Three of these tie the two side plates of a blimp's gondola together, so we need 36 a year. The plates' inner faces are 170 mm apart. At each place they have two 4.1 mm holes, 34 mm apart along the ship and 15 mm from the datum, which is the member's outer flat face.

Two members lie on the gondola's floor, and a landing skid is screwed up to each from below. Its M4 screws sit 45 mm either side of the middle, and can only be reached from below. In a hard landing a skid pushes up with 185 N.

The third is turned over as a shelf for two small batteries, 200 g and 60 g. Their sticky pads are 48 mm long, and 40 and 25 mm wide, centred 26 mm either side of the middle. Keep it light, because it flies.

One shape can do all three jobs: a flat web with a flange at each end. I cut it from 2 mm 5052-H32 by laser and fold it twice. This alloy folds without cracking, and no tool is needed.

The web is 170 mm wide, to fit between the plates, and 50 mm long, which holds the 48 mm pads. The flanges are 24 mm high, so the 4.1 mm rivet holes at 15 mm lie clear of the fold and keep about 7 mm to the edge.

Two 5.4 mm holes, 90 mm apart, take pressed-in M4 clinch nuts, because nobody can hold a nut inside. The landing puts 92.5 N on each, 40 mm from the side plate: 3.7 N m. Across a nut's hole the section modulus is 44.6 x 2²/6 = 29.7 mm³, which gives 125 MPa. The sheet yields at about 190.

CAD program (build123d, mm):

```python
"""Cross member. Two carry the skids; a third, flanges down, is the shelf of the radio and vent batteries."""

import math
from build123d import *

RIVET_HOLE = 4.1
CLINCH_HOLE = 5.4
SHEET = 2
FRAME_Y = 85
CHANNEL_H = 24
RIVET_H = 15
CROSS_L = 50
CROSS_RIVET = 17
SKID_SCREW_Y = 45


def strip(points, thickness):
    """The edge view of a bent strip along its middle line; the inside radius of each bend is one thickness."""
    line = [Vector(*p) for p in points]
    ways = [(b - a).normalized() for a, b in zip(line, line[1:])]
    pairs = list(zip([ways[0], *ways], [*ways, ways[-1]]))
    aside = [(a + b).rotate(Axis.Z, 90) * (thickness / 2 / (1 + a.dot(b))) for a, b in pairs]
    with BuildSketch() as edge:
        Polygon(*[p + s for p, s in zip(line, aside)], *[p - s for p, s in zip(line, aside)][::-1], align=None)
        for p, s, (a, b) in list(zip(line, aside, pairs))[1:-1]:
            inward = s * math.copysign(1, a.cross(b).Z)
            fillet(edge.vertices().sort_by_distance(p + inward)[0], thickness)
            fillet(edge.vertices().sort_by_distance(p - inward)[0], 2 * thickness)
    return edge.sketch


CHANNEL_LINE = [(SHEET / 2 - FRAME_Y, CHANNEL_H), (SHEET / 2 - FRAME_Y, SHEET / 2), (FRAME_Y - SHEET / 2, SHEET / 2), (FRAME_Y - SHEET / 2, CHANNEL_H)]


def cross_cuts(d):
    with BuildSketch() as cuts, Locations((0, -SKID_SCREW_Y), (0, SKID_SCREW_Y)):
        Circle(d / 2)
    return cuts.sketch


length = CROSS_L
rivet_x = CROSS_RIVET
cuts = cross_cuts(CLINCH_HOLE)

with BuildPart() as piece:
    extrude(Plane.YZ * strip(CHANNEL_LINE, SHEET), amount=length / 2, both=True)
    extrude(cuts, amount=SHEET, mode=Mode.SUBTRACT)
    with Locations((-rivet_x, 0, RIVET_H), (rivet_x, 0, RIVET_H)):
        Cylinder(RIVET_HOLE / 2, 3 * FRAME_Y, rotation=(90, 0, 0), mode=Mode.SUBTRACT)

result = piece.part
```
